- Carries a servo motor's rotor and drives the machine: 13.8 N m peak, 3000 rpm, 490 N radial at -30.5 and 98 N axial.
- Stations in mm from the mounting face, rearward positive.
- Machine end: 19 h6 from -47 to -10, key 5 x 5 x 25 seated 3 deep and 4 from the tip, M5 end thread 12 deep.
- Lip seal for a 28 mm shaft, -3.5 to 3.5, in oil.
- Front bearing 30 x 62 x 16 from 6 to 22, holding the shaft both ways. Rear bearing 20 x 47 x 14 from 98 to 112. Ring corners are R1.
- Rotor core from 35: bore 36, length 58 to 58.5, with a tongue 5.9 wide and 2.2 high. A 3 mm ring is pressed on at each end of it.
- Encoder coupling, bore 6: grips from 113 to 118.5, M3 set screw at 116.
- 20,000 a year.

The core and rear bearing go on from behind and the front bearing from ahead, so the diameters fall both ways from one 40 mm collar. That suits turning from both ends. C45 is strong enough and can be hardened locally under the seal lip.

The weakest place in bending is the root of the 19 mm end: 490 N × 20.5 mm gives 15 MPa, eased by a 1 mm fillet. Peak torque gives 17 MPa on the 16 mm left under the key.

A 37 mm shoulder and a circlip groove, 28.6 across, trap the front bearing. The bearing journals are ground 0.01 mm over size, and their R0.5 fillets stay within the rings' corners.

The core seat is 36.04 and runs to 97, so the longest core and both rings fit. Its keyway, 6 wide and 2.5 deep, is open at the rear, where the tongue enters. The stub has a 0.5 mm flat, on which the coupling's screw bears.

CAD program (OpenSCAD, mm):

```openscad
// Shaft.

$fn = 96;
eps = 0.01;

FRONT_BEARING = [30, 62, 16];
FRONT_BEARING_AT = 6;
REAR_BEARING = [20, 47, 14];
REAR_BEARING_AT = 98;
FRONT_BEARING_END = FRONT_BEARING_AT + FRONT_BEARING[2];
REAR_BEARING_END = REAR_BEARING_AT + REAR_BEARING[2];
SEAL = [28, 45, 7];
SHEET = 0.5;
ROTOR_AT = 35;
ROTOR_SHEETS = 116;
ROTOR_BORE = 36;
ROTOR_L = ROTOR_SHEETS * SHEET;
TONGUE_W = 6;
TONGUE_SLOT_DEPTH = 2.5;
BALANCE_T = 3;
STACK_ROOM = 1;  // the core is stacked to its height, up to 0.5 over; its seat is longer by so much
SHAFT_TIP = -47;
SHAFT_SHOULDER = -10;
SHAFT_END_D = 18.99;
KEY_W = 5;
KEY_L = 25;
KEY_DEPTH = 3;
KEY_FROM_TIP = 4;
KEY_AT = SHAFT_TIP + KEY_FROM_TIP + KEY_L / 2;
KEYWAY_W = KEY_W - 0.02;  // P9
END_THREAD = 5;
END_THREAD_DEPTH = 12;
END_SINK = 7;
JOURNAL_FIT = 0.01;
CORE_FIT = 0.04;
JOURNAL_R = 0.5;  // at the bearings' shoulders: the grinding runs out there, within the rings' corners of R1
CIRCLIP_GROOVE_D = 28.6;
CIRCLIP_GROOVE_W = 1.6;
COLLAR_D = 40;
STUB_D = 5.99;
FLAT_DEPTH = 0.5;
COUPLING_GRIP = 5.5;
COUPLING_AT = REAR_BEARING_END + 1;
TAP_DRILL = [[2, 1.6], [2.5, 2.05], [3, 2.5], [4, 3.3], [5, 4.2], [6, 5]];
DRILL_PAST = 2.5;  // a blind hole is drilled so much deeper than its thread

FRONT_JOURNAL = FRONT_BEARING[0] + JOURNAL_FIT;
REAR_JOURNAL = REAR_BEARING[0] + JOURNAL_FIT;
CORE_SEAT = ROTOR_BORE + CORE_FIT;
COLLAR_END = ROTOR_AT - BALANCE_T;
CORE_SEAT_END = ROTOR_AT + ROTOR_L + BALANCE_T + STACK_ROOM;
SHAFT_TAIL = COUPLING_AT + COUPLING_GRIP;

SHAFT_FRONT = [
    [0, SHAFT_TIP],
    [SHAFT_END_D, SHAFT_TIP, "C", 0.8],
    [SHAFT_END_D, SHAFT_SHOULDER, "R", 1],
    [SEAL[0], SHAFT_SHOULDER, "C", 0.8],
    [SEAL[0], 1.3],
    [FRONT_JOURNAL, 2.3],
    [FRONT_JOURNAL, FRONT_BEARING_END, "R", JOURNAL_R],
    [37, FRONT_BEARING_END, "C", 0.3],
    [37, COLLAR_END - 4, "R", 0.8],
    [COLLAR_D, COLLAR_END - 4, "C", 0.3]
];
SHAFT_REAR = [
    [COLLAR_D, COLLAR_END, "C", 0.3],
    [CORE_SEAT, COLLAR_END, "R", 0.5],
    [CORE_SEAT, CORE_SEAT_END, "C", 0.6],
    [26, CORE_SEAT_END, "R", 0.5],
    [26, REAR_BEARING_AT],
    [REAR_JOURNAL, REAR_BEARING_AT, "R", JOURNAL_R],
    [REAR_JOURNAL, COUPLING_AT, "C", 0.8],
    [STUB_D, COUPLING_AT, "R", 0.5],
    [STUB_D, SHAFT_TAIL, "C", 0.4],
    [0, SHAFT_TAIL]
];

function point(corner) = [corner[0] / 2, corner[1]];
function unit(v) = v / norm(v);

// The points of a square corner p; u and v point to its neighbours.
function worked(p, u, v, edge, size) =
    edge == "C" ? [p + size * u, p + size * v]
    : [for (a = [0 : 11.25 : 90]) p + size * (u + v - cos(a) * v - sin(a) * u)];

// A face to revolve about Z. A corner is [diameter, z], followed by "C" or "R" and a size where it is chamfered or rounded.
module half_section(corners) {
    n = len(corners);
    polygon([
        for (i = [0 : n - 1])
            let (c = corners[i], p = point(c))
            each len(c) == 2 ? [p]
                : worked(p, unit(point(corners[(i + n - 1) % n]) - p),
                         unit(point(corners[(i + 1) % n]) - p), c[2], c[3])
    ]);
}

// What drill and tap take out under z = 0 for a blind thread.
module tapped(d, depth) {
    core = lookup(d, TAP_DRILL);
    drilled = depth + DRILL_PAST;
    rotate_extrude()
        half_section([[0, eps], [d, eps], [d, -depth], [core, -depth], [core, -drilled],
                      [0, -drilled - core / 2 * tan(20)]]);
}

// A slot along y, between the centres of its round ends.
module slot(centres, w) {
    hull()
        for (y = [-centres / 2, centres / 2])
            translate([0, y]) circle(d = w);
}

module end_thread() {
    sink = END_SINK / 2 / tan(30);
    tapped(END_THREAD, END_THREAD_DEPTH);
    translate([0, 0, -sink])
        cylinder(h = sink + eps, r1 = 0, r2 = (sink + eps) * tan(30));
}

difference() {
    rotate_extrude() half_section(concat(SHAFT_FRONT, SHAFT_REAR));

    // circlip groove
    translate([0, 0, FRONT_BEARING_AT - CIRCLIP_GROOVE_W])
        linear_extrude(CIRCLIP_GROOVE_W)
            difference() {
                circle(r = FRONT_JOURNAL);
                circle(d = CIRCLIP_GROOVE_D);
            }

    translate([0, 0, SHAFT_TIP]) rotate([180, 0, 0]) end_thread();

    // keyway at the shaft's end
    translate([SHAFT_END_D / 2 - KEY_DEPTH, 0, KEY_AT])
        rotate([90, 0, 90])
            linear_extrude(KEY_W) slot(KEY_L - KEYWAY_W, KEYWAY_W);

    // keyway for the core's tongue
    translate([ROTOR_BORE / 2 - TONGUE_SLOT_DEPTH, 0, (ROTOR_AT + CORE_SEAT_END) / 2])
        rotate([90, 0, 90])
            linear_extrude(TONGUE_W) slot(CORE_SEAT_END - ROTOR_AT, TONGUE_W);

    // flat for the coupling's screw
    translate([STUB_D / 2 - FLAT_DEPTH, -STUB_D / 2, SHAFT_TAIL - COUPLING_GRIP + 0.6])
        cube([2, STUB_D, COUPLING_GRIP - 0.6 + eps]);
}
```
